A torch lifter pushes a round ram out through its lower end plate, which also anchors the two guide rods. Needed: 800 a year, for use in cutting dust.

Datum: ram axis on the plate's inner face; x across, y away from the host.

- Ram bearing: sleeve 40 mm, flange 8 mm thick, four screw holes for M5 on a 51 mm circle at 45°. The sleeve points outward.
- Rods: 10 mm, at x = ±47, y = 0, each with an M5 thread in its end. They must be held endwise here.
- Base: 125 mm wide, underside at y = -45; M5 threads at x = ±18 and ±52, 4 mm dowels at x = ±35, all at y = -40.
- Cover: a channel that fits over the plate, 125.6 mm wide inside, its top at y = 35.3, with 10.2 mm bevels at 45° along both upper corners; M3 screws from both sides at y = -25 and 7, 4 mm outward of the inner face.
- Loads: 97 N sideways from the ram; about 760 N outward, stall force and weight together, if the carriage stalls against the bearing, after a harder blow that is not yet known.

The ram bearing and both rods must be parallel, so their seats are bored together in one milled 6061-T6 plate, 8 mm thick.

The bearing's flange sits on the inner face. A carriage that overruns then presses the flange against the plate instead of pulling on its four M5 screws.

Each rod stands in a seat 3 mm deep. That leaves 5 mm of plate under the head of an axial M5 screw, which draws the rod against the seat's floor. Until the frame is screwed together, the rods are fixed endwise only here, so the base alone sets the frame's length.

Dowel holes are one round and one slotted by 1 mm, so an error in their pitch doesn't jam the plate. The bearing, rod and dowel openings have 0.5 mm lead-ins on the inner face, where those pieces enter. The edges carry M3 threads for the cover at mid-thickness.

CAD program (FreeCAD, mm):

```python
"""Bearing plate, with its outer face at z = 0 and its inner face at z = 8.

It faces the frame's other end plate, so its round and slotted dowel holes are swapped: the round ones of both plates then lie on one side of the base.
"""

from math import sqrt
import FreeCAD as App
import Part
from FreeCAD import Vector

PITCH = {2: 0.4, 2.5: 0.45, 3: 0.5, 4: 0.7, 5: 0.8, 6: 1.0}
TAP_DRILL = {2: 1.6, 2.5: 2.05, 3: 2.5, 4: 3.3, 5: 4.2, 6: 5.0}
CLEAR = {2.5: 2.9, 3: 3.4, 4: 4.5, 5: 5.5}
LEAD_IN = 0.5
SLIP = 0.02  # a reamed or bored seat over its shaft
DOWEL_SLIP = 4.02
DOWEL_SLOT = 1  # one dowel of each end plate stands in a slot, which takes up the error of their pitch
FRAME_M = 5
ROD_M = 5
COVER_M = 3
FRAME_W = 125
FRAME_H = 80
BASE_T, PLATE_T, CORNER = 10, 8, 10
AXIS_Z = 45
FRAME_SCREW_Y = (-52, -18, 18, 52)
FRAME_DOWEL_Y = (-35, 35)
COVER_SCREW_Z, COVER_TAP = (20, 52), 6.5
ROD_D, ROD_Y = 10, 47
ROD_SEAT = 3
LMK25 = dict(d=25, outside=40, length=59, round=62, square=50, flange=8, pcd=51, screw=5, ball=4, rows=6)
UP = Vector(0, 0, 1)
DOWN = Vector(0, 0, -1)


def square_of(pcd):
    return [(x * pcd / sqrt(8), y * pcd / sqrt(8)) for x, y in ((1, 1), (-1, 1), (-1, -1), (1, -1))]


RODS = [(-ROD_Y, 0), (ROD_Y, 0)]
FRAME_SCREWS = [(y, BASE_T / 2 - AXIS_Z) for y in FRAME_SCREW_Y]
FRAME_DOWELS = [(y, BASE_T / 2 - AXIS_Z) for y in FRAME_DOWEL_Y]


def drill(plate, d, depth, at, into=DOWN):
    return plate.cut(Part.makeCylinder(d / 2, depth, at, into))


def tap(plate, d, depth, at, into):
    """A blind thread, drilled three pitches deeper."""
    plate = drill(plate, d, depth, at, into)
    return drill(plate, TAP_DRILL[d], depth + 3 * PITCH[d], at, into)


def lead_in(plate, d, at):
    return plate.cut(Part.makeCone(d / 2 + LEAD_IN, d / 2, LEAD_IN, at, DOWN))


def slot(length, width, depth, at):
    """A slot along X, with its ends' centres that far apart."""
    a, r = length / 2, width / 2
    p1, p2 = at + Vector(-a, -r, 0), at + Vector(a, -r, 0)
    p3, p4 = at + Vector(a, r, 0), at + Vector(-a, r, 0)
    outline = Part.Wire([
        Part.LineSegment(p1, p2).toShape(),
        Part.Arc(p2, at + Vector(a + r, 0, 0), p3).toShape(),
        Part.LineSegment(p3, p4).toShape(),
        Part.Arc(p4, at + Vector(-a - r, 0, 0), p1).toShape(),
    ])
    return Part.Face(outline).extrude(DOWN * depth)


def slot_lead_in(length, width, at):
    """The lead-in of a slot: half a cone at each end and a wedge between them."""
    a, r = length / 2, width / 2
    ends = []
    for way in (-1, 1):
        base = at + Vector(way * a, 0, -LEAD_IN)
        end = Part.makeCone(r, r + LEAD_IN, LEAD_IN, base, UP, 180)
        end.rotate(base, UP, -90 * way)
        ends.append(end)
    section = Part.makePolygon([at + Vector(-a, y, z) for y, z in (
        (-r, -LEAD_IN), (r, -LEAD_IN), (r + LEAD_IN, 0), (-r - LEAD_IN, 0), (-r, -LEAD_IN))])
    wedge = Part.Face(section).extrude(Vector(length, 0, 0))
    return wedge.multiFuse(ends).removeSplitter()


PLATE_OUTLINE = [(-FRAME_W / 2, -AXIS_Z), (FRAME_W / 2, -AXIS_Z), (FRAME_W / 2, FRAME_H - AXIS_Z - CORNER), (FRAME_W / 2 - CORNER, FRAME_H - AXIS_Z),
                 (CORNER - FRAME_W / 2, FRAME_H - AXIS_Z), (-FRAME_W / 2, FRAME_H - AXIS_Z - CORNER)]


def end_plate(round_dowel, slotted_dowel):
    """What both end plates share; the outer face is z = 0."""
    outline = Part.makePolygon([Vector(x, y, 0) for x, y in PLATE_OUTLINE + PLATE_OUTLINE[:1]])
    plate = Part.Face(outline).extrude(Vector(0, 0, PLATE_T))
    for x, y in RODS:
        at = Vector(x, y, PLATE_T)
        plate = drill(plate, ROD_D + SLIP, ROD_SEAT, at)
        plate = lead_in(plate, ROD_D + SLIP, at)
    for x, y in FRAME_SCREWS:
        plate = drill(plate, CLEAR[FRAME_M], PLATE_T, Vector(x, y, PLATE_T))
    at = Vector(*round_dowel, PLATE_T)
    plate = drill(plate, DOWEL_SLIP, PLATE_T, at)
    plate = lead_in(plate, DOWEL_SLIP, at)
    at = Vector(*slotted_dowel, PLATE_T)
    plate = plate.cut(slot(DOWEL_SLOT, DOWEL_SLIP, PLATE_T, at))
    plate = plate.cut(slot_lead_in(DOWEL_SLOT, DOWEL_SLIP, at))
    for way in (-1, 1):
        for z in COVER_SCREW_Z:
            plate = tap(plate, COVER_M, COVER_TAP, Vector(way * FRAME_W / 2, z - AXIS_Z, PLATE_T / 2), Vector(-way, 0, 0))
    return plate


plate = end_plate(*reversed(FRAME_DOWELS))
# seat and screws of an LMK25UU
centre = Vector(0, 0, PLATE_T)
plate = drill(plate, LMK25["outside"] + SLIP, PLATE_T, centre)
plate = lead_in(plate, LMK25["outside"] + SLIP, centre)
for x, y in square_of(LMK25["pcd"]):
    plate = drill(plate, LMK25["screw"], PLATE_T, Vector(x, y, PLATE_T))
for x, y in RODS:
    plate = drill(plate, CLEAR[ROD_M], PLATE_T, Vector(x, y, PLATE_T))

result = plate
Part.show(result)
```
